Two oil and air coolers, 7.5 kg each with their fans, hang on the outer face of an upright steel frame plate 4 mm thick. The plate has two windows, each 350 wide and 190 high, one above the other. Only a strip 40 mm high is left between them, and it flutters.

Design a stiffener for that strip, to be welded on. The plate's inner face is free; the coolers cover the outer one. Air must still pass both windows. The machine's tracks shake the frame at about 7 Hz when it travels, and it stands in rain and dust. People reach past it to the cooler screws. One per machine, 40 machines a year.

The strip is weak only across its 4 mm thickness, so material must stand out from it. I set a flat bar on edge along its middle: 350 mm long, the full width of the windows, and 25 mm deep.

The gain follows from the section. The bare 40 x 4 strip has a second moment of 213 mm⁴. With a 25 x 4 rib it becomes a tee of about 18,000 mm⁴, more than 80 times as stiff. Doubling the plate to 8 mm would give only eight times.

The rib is 4 mm S235, like the plate, so both take the same weld heat. Edge-on, it hides almost none of the windows. I laser-cut it, with the two free corners rounded to 6 mm for the hands that reach past.

The model, in FreeCAD:

```python
"""Cooler ledge. Stiffens the frame between its two windows."""

import FreeCAD as App
import Part
from FreeCAD import Vector

COOLER_T = 4
COOLER_WINDOW = (350, 190)
COOLER_LEDGE = 25

ledge = Part.makeBox(COOLER_WINDOW[0], COOLER_LEDGE, COOLER_T, Vector(-COOLER_WINDOW[0] / 2, -COOLER_LEDGE, -COOLER_T / 2))
corners = [
    e for e in ledge.Edges
    if abs(e.CenterOfMass.z) < 1e-6 and abs(e.CenterOfMass.y + COOLER_LEDGE) < 1e-6
]
ledge = ledge.makeFillet(6, corners)

result = ledge
Part.show(result)
```
